A screw terminal clamps wire against the underside of a fixed brass tongue. This part surrounds the tongue and is drawn upward by an M3 x 0.5 screw whose tip presses on the tongue. Datum: screw axis, and z 0 at the sill of the wire entry.
- Tongue: 3.3 wide, 1 thick, underside z 3.8.
- Wire: one solid 2.8 mm or two of 1.8 mm, through an entry 3.5 wide and 3.7 high.
- Fully open, the wire's support is level with the sill, and the part stands on a ledge at z -3.2.
- Raised, it must leave no more than 0.5 mm of the entry open beneath it.
- Room above z 4.8: 5.0 wide, 5.1 long. Below that, the entry wall is 3.75 in front of the axis; from 2.55 behind the axis there is a channel 3.2 wide.
- Force: up to 1,400 N at 0.6 Nm.
- Quantity: 2.4 million a year.

At 2.4 million a year I fold the cage from 0.7 mm steel strip in a progressive die, then tap, case harden and zinc coat it. Inside it is 3.5 mm wide like the entry, outside 4.9 mm, which fits the pocket. The two side walls carry 1,400 / (2 x 0.7 x 4.8) = 208 MPa.

One layer of strip would hold only 1.4 turns of thread. The ends therefore lap over the top, and the thread runs through both: 2.8 turns, and the screw locks the fold shut. Beside the thread the inner lap keeps just 0.15 mm of steel at its free end, so a torque test must prove it.

Skirts hang 3.2 mm from the floor, down to the ledge. At the full rise of 3.6 mm they leave 0.4 mm open. They are 2.8 mm wide to run in the rear channel, stiffen the floor and sit at both ends, so the cage fits either way round. Two raised pads, 0.2 mm high, bite the wire.

The model, in build123d:

```python
"""Cage. Folded from strip and tapped through its lapped ends. Two skirts stiffen the floor, and whichever is in front
shuts the entry under the rising cage. Origin on its floor"""

from build123d import *

WALL = 1.2
PLAY = 0.1
RAIL_Z = 3.5
LOW_SILL = 7.9
OPENING = 3.8
CAGE_L, CAGE_INSIDE, CAGE_T, CAGE_R, CAGE_LAP = 4.8, 3.5, 0.7, 0.35, 0.05
RIDGE_L, RIDGE_W, RIDGE_H, RIDGE_X = 1, 0.8, 0.2, 1.2  # embossed across the cage's floor to bite the wire
THREAD = 3
STRIP_T = 1
FLOOR_Z = RAIL_Z + WALL
TONGUE_TOP = OPENING + STRIP_T  # above the sill
CAGE_W, CAGE_ROOF = CAGE_INSIDE + 2 * CAGE_T, 2 * CAGE_T + CAGE_LAP
CAGE_TOP = TONGUE_TOP + 2 * PLAY + CAGE_ROOF
SKIRT_W, SKIRT_H = CAGE_INSIDE - 2 * CAGE_R, LOW_SILL - FLOOR_Z


def bent(line, thickness, radius):
    """The section of a sheet that is bent along a middle line, with that inside radius."""
    with BuildSketch(mode=Mode.PRIVATE) as section:
        with BuildLine():
            FilletPolyline(line, radius=radius + thickness / 2) if len(line) > 2 else Line(line)
        trace(line_width=thickness)
    return section.sketch


def cage_lines():
    """Middle lines of the cage: round the wire from the inner end of the strip to the outer, and from skirt to skirt."""
    y, x, floor, top = (CAGE_W - CAGE_T) / 2, (CAGE_L + CAGE_T) / 2 + CAGE_R, -CAGE_T / 2, CAGE_TOP - CAGE_T / 2
    under = top - CAGE_T - CAGE_LAP
    return ([(CAGE_INSIDE / 2 - PLAY, under), (-y, under), (-y, floor), (y, floor), (y, top), (PLAY - CAGE_W / 2, top)],
            [(-x, -SKIRT_H), (-x, floor), (x, floor), (x, -SKIRT_H)])


with BuildPart() as cage:
    for plane, line, width in zip((Plane.YZ, Plane.XZ), cage_lines(), (CAGE_L, SKIRT_W)):
        with BuildSketch(plane):
            add(bent(line, CAGE_T, CAGE_R))
        extrude(amount=width / 2, both=True)
    for z, mode in ((0, Mode.ADD), (-CAGE_T, Mode.SUBTRACT)):
        with BuildSketch(Plane.XY.offset(z)), GridLocations(2 * RIDGE_X, 0, 2, 1):
            Rectangle(RIDGE_W + 2 * RIDGE_H, RIDGE_L + 2 * RIDGE_H)
        extrude(amount=RIDGE_H, taper=45, mode=mode)
    with Locations((0, 0, CAGE_TOP)):
        Hole(THREAD / 2, CAGE_ROOF + PLAY)

result = cage.part
```
